Design the moving body of a ball-screw axis. Heights are from the axis's underside, widths from its middle.

Two rows of 4 mm balls carry it, centres at 21 mm, height 22; they return through the body. Fixed walls stand at 23 mm, hardened rails at 21.5 mm, a floor at height 9. Above, a slot 19.5 mm to each side at heights 70 to 74 lets it out. A 48 mm steel strip must pass over the body, under a roof at height 84. The roof takes four M3 on 37.5 x 64 mm. At each end, a 15 mm wear pad under the strip takes one M3 between two 3 mm pegs 24 mm apart, and a plastic turn for the balls takes two M3 7 mm apart at height 22 and a 6.5 mm seat round each return bore.

The screw, 16 mm, runs at height 48. Its nut has a 28 mm body, 40 mm long, and a 10 mm flange with four M5 on a 38 mm circle. It must find the screw's own axis. It is greased through a port in its flange's face, 17 mm above that axis, and two oiled felt rings take 7.2 mm behind it.

On top, at height 87, the fixture needs four M6 on 75 x 64 mm and two 5 mm dowels 64 mm apart. It brings 50 kg and 680 N thrust, 2,040 N peak, on one screw row. Stay within 100 mm length and 80 mm width. Build 1,500 yearly.

Slot, walls and ball rows all run along the travel, so a 6063-T6 extrusion gives most of the shape. It is sawn to 91 mm, milled, cross-drilled and anodised. Aluminium would dent under the balls, so seats on both sides take pressed-in hardened bars, ground in place. Return bores of 4.4 mm run behind them, 10 mm off centre.

The lower body is 80 mm long and at most 44 mm wide, 1 mm clear of the walls. A 37 mm neck passes the slot with 1 mm at each side. Wings then spread 0.6 mm above the slot's edges and carry two ribs with the six fixture pads. Only the pads are finished to height 87; the ribs between them stop at 84.

Between the ribs the top is a bridge at height 80.5, which steps down to 77.2 toward both ends so the strip can descend. The wings are 5.9 mm thick at the bridge and 2.6 mm beyond, and end 34 mm from the middle; the last 11.5 mm of each rib stands free.

The nut's seat is 28.5 mm, so the nut floats until its flange is tightened.

CAD program (build123d, mm):

```python
"""Carriage."""

import math
from build123d import *

BODY_W = 82
AXIS_Z = 48  # screw and motor
SIDES = (-1, 1)
PITCH = {3: 0.5, 4: 0.7, 5: 0.8, 6: 1.0, 8: 1.25}
TAP_DRILL = {3: 2.5, 4: 3.3, 5: 4.2, 6: 5.0, 8: 6.8}
RUN_OUT = 2  # pitches drilled past a blind thread
BALL_Y, BALL_Z = 21, 22
RETURN_Y, RETURN_D = 10, 4.4
RACE_T, RACE_H = 6, 10
RACE_GAP = 1  # between the faces of two bars
SEAT_R, SEAT_LEAD, SEAT_FLARE = 0.3, 0.6, 0.3  # the seat's corners, and the depth and rise of its lead-in
RACE_BACK = RACE_GAP / 2 + RACE_T
LOCATE_D = 5
SMALL_THREAD = 7  # depth of the blind M3 threads
NUT_L = 40
NUT_PCD = 38
NUT_HOLES = [(sy * NUT_PCD / math.sqrt(8), sz * NUT_PCD / math.sqrt(8)) for sy in SIDES for sz in SIDES]
NUT_THREAD = 12
NUT_SEAT = 28.5  # the nut floats in it, and finds the screw's axis before its flange is tightened
NUT_PORT_Z = 17
NUT_FEED_D = 3.3
OIL_RING_ROOM = 7.2
SLIDER_L, SLIDER_Z = 80, 11
SLIDER_Y, BELLY_Y, NECK_Y = 19.5, 22, 18.5
WING_Z, WING_R, BRIDGE_Z, BRIDGE_X = 74.6, 1, 80.5, 19
PAD_Z, PAD_L, PAD_W, PAD_PITCH, PAD_Y = 87, 16, 12, 37.5, 32
RIB_Z, RIB_L = 84, 2 * PAD_PITCH + PAD_L
RIB_IN, RIB_OUT = PAD_Y - PAD_W / 2, PAD_Y + PAD_W / 2
PADS = [(i * PAD_PITCH, s * PAD_Y) for i in (-1, 0, 1) for s in SIDES]
PAD_THREADS = [p for p in PADS if p[0]]  # M6 for the load, whose screws go 12 deep at most
PAD_DOWELS = [p for p in PADS if not p[0]]  # 5 H7
PAD_DOWEL_DEPTH = 5
COVER_SCREWS = [(i * PAD_PITCH / 2, s * PAD_Y) for i in SIDES for s in SIDES]
PASSAGE_D = 20  # round the screw
GREASE_Z, GREASE_THREAD, FLAG_X, FLAG_THREAD = 77.7, 5, 9, 5
GALLERY_TOP, GALLERY_THREAD, OILWAY_D = 78, 7.9, 2
CAP_SCREW_Y = 3.5
CAP_SPIGOT_D, CAP_SPIGOT_L = 6.5, 1.5
CAP_HOLES = [(s * CAP_SCREW_Y, 0) for s in SIDES]
RAMP_L = 15
RAMP_Z = 77.2
WING_X = BRIDGE_X + RAMP_L  # the wings join ribs and neck as far as the wear pads reach
RAMP_PEG_X, RAMP_PEG_Y, RAMP_PEG_D, RAMP_PEG_L = 5.5, 12, 3, 3
DOWN = (Align.CENTER, Align.CENTER, Align.MAX)
UP = (Align.CENTER, Align.CENTER, Align.MIN)


def both_sides(half):
    """A symmetric outline from its right half; corners are (across, up, radius)."""
    return half + [(-u, v, r) for u, v, r in reversed(half)]


def profile(corners, plane=Plane.XY):
    """A sketch of an outline with rounded corners."""
    with BuildSketch(plane) as sketch:
        Polygon(*[(u, v) for u, v, _ in corners], align=None)
        for u, v, r in corners:
            if r:
                fillet(sketch.vertices().sort_by_distance((u, v, 0))[0], r)
    return sketch.sketch


def x_face(x, way, z=0):
    """The plane at x that looks along way; its own axes are across and up."""
    return Plane((x, 0, z), x_dir=(0, way, 0), z_dir=(way, 0, 0))


def y_face(y, way):
    """The plane at y that looks along way; its first axis is x."""
    return Plane((0, y, 0), x_dir=(1, 0, 0), z_dir=(0, way, 0))


def on(plane, points):
    return Locations(*[plane.location * Location(p) for p in points])


def hole(d, depth, lead_in=0):
    Cylinder(d / 2, depth, align=DOWN, mode=Mode.SUBTRACT)
    if lead_in:
        Cone(d / 2, d / 2 + lead_in, lead_in, align=DOWN, mode=Mode.SUBTRACT)


def drilled_depth(m, depth):
    return depth + RUN_OUT * PITCH[m]


def tapped(m, depth):
    hole(m, depth)
    hole(TAP_DRILL[m], drilled_depth(m, depth))


def race_seat(mouth, back, stock):
    """Corners of a raceway's seat, from top to bottom, with a lead-in at its mouth; stock is left on its back and flanks."""
    way = math.copysign(1, back - mouth)
    upper = [(mouth, RACE_H / 2 + SEAT_FLARE, 0), (mouth + way * SEAT_LEAD * (1 + stock / SEAT_FLARE), RACE_H / 2 - stock, 0), (back - way * stock, RACE_H / 2 - stock, SEAT_R)]
    return [(y, BALL_Z + z, r) for y, z, r in upper] + [(y, BALL_Z - z, r) for y, z, r in reversed(upper)]


def carriage_half(stock=0.0):
    """Right half of the carriage's extruded section; stock is left on the pads and in the raceway seat."""
    return [(SLIDER_Y, SLIDER_Z, 0.5), *reversed(race_seat(SLIDER_Y, BALL_Y - RACE_BACK, stock)), (SLIDER_Y, 29, 1), (BELLY_Y, 32, 1),
            (BELLY_Y, 63, 1), (NECK_Y, 67, 1), (NECK_Y, WING_Z, WING_R), (RIB_OUT, WING_Z, 0), (RIB_OUT, PAD_Z + stock, 0), (RIB_IN, PAD_Z + stock, 0), (RIB_IN, BRIDGE_Z, 0)]


relief_r = (RIB_IN - NECK_Y) / 2
with BuildPart() as part:
    extrude(profile(both_sides(carriage_half()), Plane.YZ), RIB_L / 2, dir=(1, 0, 0), both=True)
    # six pads stand on the two ribs
    with Locations(*[(s * PAD_PITCH / 2, 0, RIB_Z) for s in SIDES]):
        Box(PAD_PITCH - PAD_L, BODY_W, PAD_Z - RIB_Z, align=UP, mode=Mode.SUBTRACT)
    for s in SIDES:
        # the bridge is cut back in two steps where the strip comes down, and the body is shorter than the ribs
        for x, z in ((BRIDGE_X, RAMP_Z), (WING_X, WING_Z - WING_R)):
            with BuildSketch(Plane.XY.offset(z)):
                with Locations((s * (x + RIB_L / 2), 0)):
                    RectangleRounded(RIB_L, 2 * RIB_IN, relief_r)
            extrude(amount=PAD_Z, mode=Mode.SUBTRACT)
        with Locations((s * (SLIDER_L + RIB_L) / 2, 0, 0)):
            Box(RIB_L, 2 * RIB_IN, PAD_Z, align=UP, mode=Mode.SUBTRACT)
        end = x_face(s * SLIDER_L / 2, s, BALL_Z)
        with on(end, [(t * RETURN_Y, 0) for t in SIDES]):
            hole(RETURN_D, SLIDER_L / 2)
            hole(CAP_SPIGOT_D, CAP_SPIGOT_L + 0.1)
        with on(end, CAP_HOLES):
            tapped(3, SMALL_THREAD)
        with on(Plane.XY.offset(RAMP_Z), [(s * (BRIDGE_X + RAMP_PEG_X), t * RAMP_PEG_Y) for t in SIDES]):
            hole(RAMP_PEG_D, RAMP_PEG_L + 1)
        with Locations((s * (BRIDGE_X + RAMP_PEG_X), 0, RAMP_Z)):
            tapped(3, SMALL_THREAD)
        # grease port between the two holes for an optional sensor flag
        side = y_face(s * RIB_OUT, s)
        with on(side, [(0, -s * GREASE_Z)]):
            hole(4, GREASE_THREAD)
            hole(TAP_DRILL[4], RIB_OUT)
        with on(side, [(t * FLAG_X, -s * GREASE_Z) for t in SIDES]):
            tapped(3, FLAG_THREAD)
    rear = x_face(SLIDER_L / 2, 1, AXIS_Z)
    with on(rear, [(0, 0)]):
        hole(NUT_SEAT, NUT_L + OIL_RING_ROOM, 0.3)
        hole(PASSAGE_D, SLIDER_L)
    with on(rear, NUT_HOLES):
        tapped(5, NUT_THREAD)
    # the grease gallery feeds the nut's port by a drilling, and runs on round the felt rings to a cross hole into both return bores
    with on(rear, [(0, NUT_PORT_Z)]):
        hole(NUT_FEED_D, SLIDER_L / 2 - 2)
    with Locations(Plane((0, 0, SLIDER_Z), z_dir=(0, 0, -1))):
        hole(8, GALLERY_THREAD)
        hole(TAP_DRILL[8], GALLERY_TOP - SLIDER_Z)
    with Locations(Plane.XZ.shift_origin((0, 0, BALL_Z))):
        Cylinder(OILWAY_D / 2, 2 * SLIDER_Y, mode=Mode.SUBTRACT)
    with on(Plane.XY.offset(PAD_Z), PAD_THREADS):
        hole(6, PAD_Z - WING_Z)
    with on(Plane.XY.offset(PAD_Z), PAD_DOWELS):
        hole(LOCATE_D, PAD_DOWEL_DEPTH, 0.3)
    with on(Plane.XY.offset(RIB_Z), COVER_SCREWS):
        hole(3, RIB_Z - WING_Z)

result = part.part
```
